Last gear and axle of a floor robot's wheel drive, two per robot, so 120,000 a year.

Measured along the axle from the motor's mounting face, outboard positive:

- Driven by an acetal pinion, module 0.7, 12 teeth, shift +0.3, at 18.9 mm centres, with teeth from 6.4 to 12.3.
- On the pinion's shaft a wheel of 12.4 mm radius turns between 2.7 and 6.4, close to the axle.
- Reduction in this stage: 3.5 to 1.
- Two ball bearings, bore 8, from 2 to −3 and from −5 to −10.
- The wheel hub fits from −10 to −14. It must turn with the axle and come off with a screwdriver, by one 2.9 mm thread-forming screw.
- Case cover at 13.

Torque 0.2 N m running, 0.6 peak, at 85 rpm. Up to 38 N of wheel load, 9 mm inboard of the datum. Greased.

Gear and axle in one moulding save a joint that would have to carry the full 0.6 N m. I use PA6, because it runs well against the acetal pinion and is tough at the tooth root.

- 42 teeth give 3.5 to 1. They start at 7, clear of the neighbouring wheel, and end at 12.3. At peak torque the tooth force is 0.6 / 0.0147 = 41 N, roughly 30 MPa at the root.
- Beside that wheel the shaft is 10.2 across, which leaves 1.4 mm and forms the shoulder for the outer bearing.
- The seat is 8.05, a light press in both bearings. Two slides form it without draft, so the bearings sit true.
- A 6.5 hexagon, 4 long, drives the hub, with the screw's pilot hole in its end.
- A bore from the gear's side and a recess in its face keep the sections thin, so teeth and seat shrink evenly.

The part in build123d (millimetres):

```python
"""Axle gear."""

import math
from build123d import *

THIN = 2.0
DRAFT = 0.6
BIG = {"boss": 6.5, "pilot": 2.4, "hole": 3.2}  # for thread-forming screws 2.9
AXLE_GEAR = (0.7, 42, -0.3)
BACKLASH = 0.05
GEAR_Z = (2.7, 12.3)
CASE_H = 13
GRIP = 0.05
BEARING = (8, 16, 5)  # 688: bore, outside, width
HEX = 6.5
HEX_L = 4
COLLAR_L = 10


def sin(a):
    return math.sin(math.radians(a))


def cos(a):
    return math.cos(math.radians(a))


def tan(a):
    return math.tan(math.radians(a))


def polar(r, a, about=(0, 0)):
    return about[0] + r * cos(a), about[1] + r * sin(a)


def outline(corners):
    """A sketch through corners (x, y), or (x, y, radius) where they are rounded."""
    if sum(a[0] * b[1] - a[1] * b[0] for a, b in zip(corners, [*corners[1:], corners[0]])) < 0:
        corners = corners[::-1]
    points, turns = [Vector(*c[:2]) for c in corners], []
    for k, (corner, p) in enumerate(zip(corners, points)):
        r = corner[2] if len(corner) > 2 else 0
        back, on = (points[k - 1] - p).normalized(), (points[(k + 1) % len(points)] - p).normalized()
        half = back.get_angle(on) / 2
        turns.append((p + back * r / tan(half), p + (back + on).normalized() * (r / sin(half) - r), p + on * r / tan(half)) if r else (p,))
    edges = []
    for turn, after in zip(turns, [*turns[1:], turns[0]]):
        if len(turn) > 1:
            edges.append(Edge.make_three_point_arc(*turn))
        if (after[0] - turn[-1]).length > 1e-6:
            edges.append(Edge.make_line(turn[-1], after[0]))
    return Face(Wire(edges))


def disc(d, at=(0, 0)):
    return Face(Wire.make_circle(d / 2, Plane((at[0], at[1], 0))))


def discs(d, points):
    return [disc(d, p) for p in points]


def hexagon(flats):
    return outline([polar(flats / 2 / cos(30), 60 * k) for k in range(6)])


def less(a, *others):
    return a.cut(*others).faces()


def teeth(module, count, shift, gap_first=False):
    """Involute spur teeth of 20 degrees; a tooth points to +x, or a gap to -x."""
    pitch = module * count / 2
    base, tip, root = pitch * cos(20), pitch + module * (1 + shift), pitch - module * (1.25 - shift)
    involute = lambda r: math.degrees(math.tan(t := math.acos(min(base / r, 1))) - t)
    half = lambda r: math.degrees((module * (math.pi / 2 + 2 * shift * tan(20)) - BACKLASH) / (2 * pitch)) + involute(pitch) - involute(r)
    low = max(base, root) if base - root > 0.05 else root
    flank, step, edges = [low, 0.6 * low + 0.4 * tip, tip], 360 / count, []
    for k in range(count):
        a = k * step + gap_first * (180 + step / 2)
        up, down = [polar(r, a - half(r)) for r in flank], [polar(r, a + half(r)) for r in flank[::-1]]
        feet = polar(root, a - half(low)), polar(root, a + half(low)), polar(root, a + step - half(low))
        edges += [Edge.make_line(feet[0], up[0])] if low > root else []
        edges += [Edge.make_three_point_arc(*up), Edge.make_line(up[-1], down[0]), Edge.make_three_point_arc(*down)]
        edges += [Edge.make_line(down[-1], feet[1])] if low > root else []
        edges.append(Edge.make_line(feet[1], feet[2]))
    return Face(Wire(edges))


def prism(sketch, start, end, draft=DRAFT, plane=Plane.XY):
    """The sketch extruded from start to end; it narrows toward end by the draft."""
    solid = Solid.extrude(Pos(0, 0, start) * sketch, (0, 0, end - start))
    if draft:
        sides = [f for f in solid.faces() if abs(f.normal_at().Z) < 0.5]
        solid = solid.draft(sides, Plane((0, 0, start), z_dir=(0, 0, end - start)), draft)
    return plane.location * solid


def pad(sketches, start, end, draft=DRAFT, plane=Plane.XY, mode=Mode.ADD):
    add([prism(s, start, end, draft, plane) for s in (sketches if isinstance(sketches, list) else [sketches])], mode=mode)


def pocket(sketches, start, end, draft=DRAFT, plane=Plane.XY):
    pad(sketches, start, end, draft, plane, Mode.SUBTRACT)


def holes(d, points, start, end, plane=Plane.XY):
    pocket(discs(d, points), start, end, DRAFT if abs(end - start) > 3 else 0, plane)


def bottom_edges(part):
    return part.faces().filter_by(Plane.XY).sort_by(Axis.Z)[0].outer_wire().edges()


gear = AXLE_GEAR
shoulder = THIN
seat_end = -COLLAR_L
stub = False

face, root = 7, gear[0] * (gear[1] / 2 - 1.25 + gear[2])
with BuildPart() as out:
    pad(teeth(*gear, gap_first=True), face, GEAR_Z[1], 0)
    pad(disc(BEARING[0] + 2.2), face, shoulder)
    pad(disc(BEARING[0] + GRIP), shoulder, seat_end, 0)
    pad(hexagon(HEX), seat_end, seat_end - HEX_L, 0)
    chamfer(bottom_edges(out), 0.4)
    pocket(less(disc(2 * root - 3.6), disc(BEARING[0] + 1)), GEAR_Z[1], face + 2.2, 3)
    if stub:
        pad(disc(BEARING[0] - 1), GEAR_Z[1], CASE_H + THIN, 0)
        pad(less(disc(BEARING[1] + 2.4), disc(BEARING[1] - 0.4)), face, shoulder + 0.4, 2)  # keeps grease in and hair out
    pocket(disc(4.2), CASE_H + THIN, seat_end + 7, 1)
    holes(BIG["pilot"], [(0, 0)], seat_end - HEX_L, seat_end + 5.5)

result = out.part
```
